A seated person's back leans on a crossbar whose screw heads stand out. Cover them with something comfortable.

The datum is the middle of the crossbar's flat outer face, which is 32 high:
- Two screw heads, 16 across and 7 high, at 15 to each side.
- Clear holes of 5.5 at 55 to each side, where the crossbar is 12 thick. Screws can come through them from behind.
- Hinge forks turn about axes at 90 to each side, and sweep a radius of 16 round them. They stand 12 out from the face, and the heads of their pivot screws, 16 across on the same axes, stand 19 out.

The back presses with up to 200 N. Sweat and cleaning, indoors. A matching crossbar behind gets the same cover, which makes two a year.

What touches a back should be round and have no screw heads. Round 6061 bar, 32 mm across, matches the crossbar's height and comes with its curve finished. It needs only sawing, milling a flat, and drilling and tapping in that flat.

Two pockets of 18 x 8 clear the heads by 1 mm all round and above. Below the drill's point, 10.6 mm of wall remains at the crown.

M5 threads, 9 deep, at 55 to each side take screws from behind, so the outside stays whole. A 20 mm screw through the 12 mm crossbar reaches 8 mm into them.

The forks leave room to 74 on each side. I saw the bar to 136, which ends at 68 and stays 6 mm clear. Tumbling takes off the sharp edges at the ends.

The cap must also keep the back off the heads of the forks' screws, which stand 19 out. Half-round bar would end 3 mm behind them, with its crown only 16 out. So I mill just 8 mm off the round bar: the crown stands 24 out, 5 mm in front of those heads. Behind the rear crossbar a lead passes 25 out, so the same cap fits there too, but no higher one would.

CAD program (CadQuery, mm):

```python
"""Crossbar cap. Round bar with a milled flat; y = 0 lies on a crossbar, over its screws' heads. The wearer's back leans on the front one."""

import math
import cadquery as cq

PITCH = {3: 0.5, 5: 0.8, 6: 1, 8: 1.25, 12: 1.75, 20: 2.5}

S30_SIZE = 30
CELLS = (-S30_SIZE / 2, S30_SIZE / 2)
CAP_D, CAP_HIGH, CAP_LONG, CAP_POCKET, CAP_SCREW, CAP_TAP = 32, 24, 136, (18, 8), 55, 9


def cap_section():
    axis_y = CAP_HIGH - CAP_D / 2  # the crown stands in front of the forks' screw heads
    half_flat = math.sqrt((CAP_D / 2) ** 2 - axis_y ** 2)
    return (
        cq.Workplane("XY")
        .moveTo(half_flat, 0)
        .threePointArc((0, CAP_HIGH), (-half_flat, 0))
        .close()
    )


part = cap_section().extrude(CAP_LONG / 2, both=True)

pocket = (
    cq.Workplane("XY")
    .polyline([
        (0, 0),
        (CAP_POCKET[0] / 2, 0),
        (CAP_POCKET[0] / 2, CAP_POCKET[1]),
        (0, CAP_POCKET[1] + 0.3 * CAP_POCKET[0]),  # the drill's point
    ])
    .close()
    .revolve(360, (0, 0), (0, 1))
)
for z in CELLS:
    part = part.cut(pocket.translate((0, 0, z)))

screws = [(s * CAP_SCREW, 0) for s in (1, -1)]
part = (
    part.copyWorkplane(cq.Workplane("ZX"))
    .pushPoints(screws)
    .circle(5 / 2)
    .cutBlind(CAP_TAP)
    .pushPoints(screws)
    .circle((5 - PITCH[5]) / 2)
    .cutBlind(CAP_TAP + 3)
)

result = part
```
